In a small air gripper a piston rod pulls a wedge, which closes two jaws. This piece guides the rod where it leaves the cylinder, and keeps the air in.

Heights are from the cylinder's end face, towards the jaws:
- The housing wall is aluminium, 4.9 mm thick, and can be bored to suit, up to 16 mm.
- The wedge's head comes down to 7.1 mm.
- Between the wall and the head, the jaws' rails leave room for 14 mm across.
- On the cylinder side the piston's 18 mm boss strikes the end face at the end of its stroke, so nothing may stand proud there.
- The rod is hardened and ground, 7.95 mm in diameter, and travels 6 mm.

When one jaw meets the work first, the wedge pushes the rod sideways with up to 340 N. Air is at 6 bar. The guide must not creep out of the wall. 300 a year.

The side load acts on the wedge's head, so the guide should reach as close under it as it can. It is 6.6 mm long and, set 0.1 mm below the end face, stops 0.4 mm short of the head.

Phosphor bronze runs well against a hardened rod. The 8 mm bore leaves 0.05 mm of play as turned. The press fit closes it by up to 0.02 mm, so about 0.03 mm stays and the rod still runs free. Less the seal groove and the lead-in, 4.3 mm of it carries: 340 / (8 × 4.3) ≈ 10 MPa on average, and more at the upper edge.

The groove sits near the cylinder end, which keeps the longer bearing land towards the load. It is 2 mm wide and 10.4 mm across, for an O-ring of 1.5 mm cord.

Outside, the guide is 13.04 mm for a press fit in a 13 mm bore. A 15 mm flange, 0.8 thick, lies on the cylinder side, so the air presses it home. Seat, bore and groove are turned in one holding, so they run true.

The model, in build123d:

```python
"""Rod guide. Carries the two-jaw wedge's side load close under its head, and the rod's ring; the air presses its flange home.

z = 0 is the flange's face, 0.1 inside the cylinder's end face; z points to the jaws.
Of TWO, this gripper's sizes, only guide_rise shapes the guide; THREE belongs to a three-jaw gripper and shapes nothing here.
"""

import math
from types import SimpleNamespace
from build123d import *

LEAD_IN = 0.3
GROOVE_W, GROOVE_DEPTH = 2, 1.2  # for a cord of 1.5, from the bore's wall
FACE_LONG, FACE_SHORT = 18, 8.7  # M4 pattern of a tool face, drilled both ways round
FACE_SCREWS = [(i * a, j * b) for a, b in ((FACE_SHORT, FACE_LONG), (FACE_LONG, FACE_SHORT)) for i in (-1, 1) for j in (-1, 1)]
VALVE_PITCH = 5.5  # from port to port
FACE_PORTS = [(0, -VALVE_PITCH), (0, VALVE_PITCH)]
COUPLER_D = 52
COUPLER_L = 54
CHANNEL_D, CHANNEL_LOW, CHANNEL_MID, CHANNEL_HIGH = 2.5, 3.8, 5.5, 6.9
CLIP_Z = 1.5
CLIP_SLOT = 1.3
CAP_T = 3.5
CAP_STEP = 1
CAP_LEAD = 0.25
STOP_H = 0.7
PISTON_T = 4.4
PISTON_BOSS_H = 0.6
ROD_D = 8
PARTITION = 3.5
ROD_GUIDE_D, ROD_GUIDE_PRESS, ROD_GUIDE_FLANGE_D, ROD_GUIDE_FLANGE_T, ROD_GUIDE_SINK = 13, 0.04, 15, 0.8, 0.1
WEDGE_GAP = 0.4
HOOK_T = 2.2
JAW_GAP = 0.3
TOP_PLATE_SINK = 1
SWITCH_INSET = 1.4
TWO = SimpleNamespace(
    jaws=[0, 180], opened=0, length=76, width=36, height=37.5, corner=3, corner_r=1, base_length=52, base_height=14,
    slot_w=18.6, rail_z=23, rail_h=11, rail_back=10.6, rail_nose=6,
    jaw_w=18.2, jaw_end=33, jaw_top=39, jaw_bottom=21.8, finger_back=33.5,
    mounts=[(21, 14.3), (-21, 14.3), (21, -14.3), (-21, -14.3)], mount_well=5.8,  # both sleeves on the rear side: it seats one way only
    cross_x=21, cross_z=17, cross_well=7.4, side_x=16, side_z=9, spare_hole=(-8.5, 18.5),
    seam_z=25.5, seam_depth=0.2, end_hole_y=11.5, end_hole_z=22, end_hole_d=2,
    plate_l=18, plate_w=36, plate_screws=[(0, -14.5), (0, 14.5)], end_slot_y=9.5, face_screws=FACE_SCREWS[:4],
    stroke=6, bore=28, wedge_angle=45, wedge_h=5, wedge_w=11.4, jaw_tip=0.5, guide_rise=3.2, bridge_l=18, bridge_top=22.9, bridge_r=6.5,
    jaw_play=0.02, rail_play=0.04, rail_lead=0.8, rail_notch=2.1, rail_pin_y=11.1, rail_pin_depth=10,
    clip_groove=31.4, clip_lug=4.8, clip_width=3, clip_hole=2, clip_gap=5.5,  # DIN 472 30 x 1.2
    mount_seat=12.5, mount_screw=20, cross_depth=6, side_galleries=[(4.2, 9), (CHANNEL_D, 13)], spare_depth=3, switch_x=10, plug=4,
    rod_port=(17.3, -VALVE_PITCH), base_port=(-17.3, VALVE_PITCH), rod_passage=(10.2, -3.2), base_passages=[(-11, 3.2), (-11, -5.5)],
)
THREE = SimpleNamespace(
    jaws=[90, 210, 330], opened=4, diameter=65, flats=23.5, height=33, corner=4, base_d=50, base_height=15.5, cove=4,
    belt_flats=26.5, belt_top=22,  # the belt stands outside the base, so that the side plugs have whole seats
    slot_w=10.2, tooth_depth=1.6, tooth_t=1.7, tooth_pitch=3.4, teeth=3,
    jaw_end=29.5, jaw_top=34.8, jaw_bottom=21.8, finger_back=32.7,
    mount_circle=42, mount_seat=25.5, mount_well=6.6, port_angle=15, side_z=10.3, side_seat=24, bracket_pitch=14, bracket_z=18.5,
    stroke=4, bore=30, wedge_angle=50, wedge_h=6.2, jaw_tip=2.8, guide_rise=0, jaw_play=0.05, mouth_x=31, port_circle=39, passage_angle=27, passage_circle=24.4,
    clip_groove=33.7, clip_lug=5.4, clip_width=3.2, clip_hole=2.5, clip_gap=6.6,  # DIN 472 32 x 1.2
    mount_screw=35, bracket_depth=4, plate_d=34, plate_circle=28.2, switch_angle=120, plug=3,
    face_screws=[(-FACE_LONG, -FACE_SHORT), (FACE_LONG, -FACE_SHORT), (-FACE_SHORT, FACE_LONG), (FACE_SHORT, FACE_LONG)],
)
CAP_Z = CLIP_Z + CLIP_SLOT
BORE_Z = CAP_Z + CAP_T
PISTON_Z = BORE_Z + STOP_H
DOWN = (Align.CENTER, Align.CENTER, Align.MAX)


def polar(r, angle):
    return r * math.cos(math.radians(angle)), r * math.sin(math.radians(angle))


for gripper in (TWO, THREE):
    gripper.clip_bore = gripper.bore + 2 * CAP_STEP
    gripper.cap_bore = gripper.clip_bore - 2 * CAP_LEAD
    gripper.ratio = math.tan(math.radians(gripper.wedge_angle))  # the piston's travel to a jaw's
    gripper.bore_top = PISTON_Z + PISTON_T + PISTON_BOSS_H + gripper.stroke * gripper.ratio
    gripper.floor = gripper.bore_top + PARTITION
    gripper.wedge_top = gripper.floor + gripper.guide_rise + WEDGE_GAP + gripper.wedge_h
    gripper.lip_end = gripper.wedge_h / math.sin(math.radians(gripper.wedge_angle)) + HOOK_T / gripper.ratio  # down a T-slot
    gripper.plate_z = gripper.height - TOP_PLATE_SINK
    gripper.deck = gripper.plate_z - JAW_GAP
THREE.mounts = [polar(THREE.mount_circle / 2, a) for a in (30, 150, 270)]
THREE.base_port, THREE.rod_port = (polar(THREE.port_circle / 2, 270 + k * THREE.port_angle) for k in (1, -1))
THREE.base_passages = [polar(THREE.passage_circle / 2, 270 + THREE.passage_angle)]
THREE.rod_passage = polar(THREE.passage_circle / 2, 270 - THREE.passage_angle)
THREE.plate_screws = [polar(THREE.plate_circle / 2, a + 180) for a in THREE.jaws]


def facing(origin, normal, x_dir=None):
    """The place of a hole or screw: its z points out of the work."""
    return Location(Plane(origin, x_dir=x_dir, z_dir=normal))


def on_end(points, y):
    """Places at (x, z) on a face that looks to the front or the rear."""
    return [facing((x, y, z), (0, math.copysign(1, y), 0)) for x, z in points]


def outline(corners, mirrored=False):
    """A polygon through (x, y, corner radius); mirrored, these are its right half."""
    corners = corners + [(-x, y, r) for x, y, r in reversed(corners)] * mirrored
    with BuildSketch() as sketch:
        Polygon(*[(x, y) for x, y, _ in corners], align=None)
        for x, y, r in corners:
            if r:
                fillet(sketch.vertices().sort_by_distance((x, y, 0))[0], r)
    return sketch.sketch


def turned(profile):
    """The half section of a round piece, through (radius, z)."""
    return Plane.XZ * outline([(r, z, 0) for r, z in profile])


def drilled(d, depth):
    Cylinder(d / 2, depth, align=DOWN, mode=Mode.SUBTRACT)


def seat(d, depth):
    """A hole that something is pushed into, with its lead-in."""
    drilled(d, depth)
    Cone(d / 2, d / 2 + LEAD_IN, LEAD_IN, align=DOWN, mode=Mode.SUBTRACT)


def channel(face_port, gripper_port, z, rim):
    """A cross-drilling through both ports: its mouth on the rim, its length and its height."""
    a, b = Vector(*face_port, z), Vector(*gripper_port, z)
    way = (b - a).normalized()
    along = a.X * way.X + a.Y * way.Y
    length = math.sqrt(along**2 + rim**2 - a.X**2 - a.Y**2) - along
    return SimpleNamespace(face_port=face_port, gripper_port=gripper_port, z=z, mouth=facing(a + way * length, way), length=length + 0.5)


TWO.channels = [
    SimpleNamespace(face_port=a, gripper_port=b, z=CHANNEL_MID, mouth=facing((-COUPLER_L / 2, a[1], CHANNEL_MID), (-1, 0, 0)), length=COUPLER_L / 2 + max(a[0], b[0]) + 0.5)
    for a, b in zip(FACE_PORTS, (TWO.rod_port, TWO.base_port))
]
THREE.channels = [channel(a, b, z, COUPLER_D / 2) for a, b, z in zip(FACE_PORTS, (THREE.base_port, THREE.rod_port), (CHANNEL_LOW, CHANNEL_HIGH))]


def rod_ring_groove(z):
    with Locations((0, 0, z)):
        Cylinder(ROD_D / 2 + GROOVE_DEPTH, GROOVE_W, mode=Mode.SUBTRACT)


TWO.switch_slots = [(x, TWO.width / 2 - SWITCH_INSET) for x in (TWO.switch_x, -TWO.switch_x)]
TWO.switch_slots += [(i * (TWO.base_length / 2 - SWITCH_INSET), j * TWO.end_slot_y) for i in (-1, 1) for j in (-1, 1)]
TWO.side_ports = on_end([(-TWO.side_x, TWO.side_z), (TWO.side_x, TWO.side_z)], -TWO.width / 2)
TWO.rail_pins = [(0, -TWO.rail_pin_y), (0, TWO.rail_pin_y)]
TWO.end_holes = [facing((i * TWO.length / 2, j * TWO.end_hole_y, TWO.end_hole_z), (i, 0, 0)) for i in (-1, 1) for j in (-1, 1)]
THREE.tiers = [(THREE.belt_flats, THREE.base_height - THREE.cove), (THREE.flats, THREE.belt_top)]  # flats, and the height from which they are cut
THREE.switch_slots = [polar(THREE.base_d / 2 - SWITCH_INSET, a) for a in (THREE.switch_angle, 180 - THREE.switch_angle)]
THREE.side_ports = [facing((*polar(THREE.side_seat, a), THREE.side_z), (*polar(1, a), 0)) for a in (270 - THREE.port_angle, 270 + THREE.port_angle)]
THREE.bracket_holes = [Rot(0, 0, a) * facing((THREE.diameter / 2, k * THREE.bracket_pitch / 2, THREE.bracket_z), (1, 0, 0)) for a in THREE.jaws for k in (-1, 1)]
THREE.tooth_z = [THREE.jaw_bottom + k * THREE.tooth_pitch for k in range(THREE.teeth)]
ROD_GUIDE_L = PARTITION + TWO.guide_rise - ROD_GUIDE_SINK
ROD_GUIDE_RING_Z = PARTITION / 2 - ROD_GUIDE_SINK
ROD_GUIDE_R = (ROD_GUIDE_D + ROD_GUIDE_PRESS) / 2
ROD_GUIDE_PROFILE = [(ROD_GUIDE_R - LEAD_IN, ROD_GUIDE_L), (ROD_GUIDE_R, ROD_GUIDE_L - LEAD_IN), (ROD_GUIDE_R, ROD_GUIDE_FLANGE_T), (ROD_GUIDE_FLANGE_D / 2, ROD_GUIDE_FLANGE_T)]

with BuildPart() as guide:
    revolve(turned([(0, 0), (0, ROD_GUIDE_L), *ROD_GUIDE_PROFILE, (ROD_GUIDE_FLANGE_D / 2, 0)]), Axis.Z)
    with Locations((0, 0, ROD_GUIDE_L)):
        seat(ROD_D, ROD_GUIDE_L)
    rod_ring_groove(ROD_GUIDE_RING_Z)

result = guide.part
```
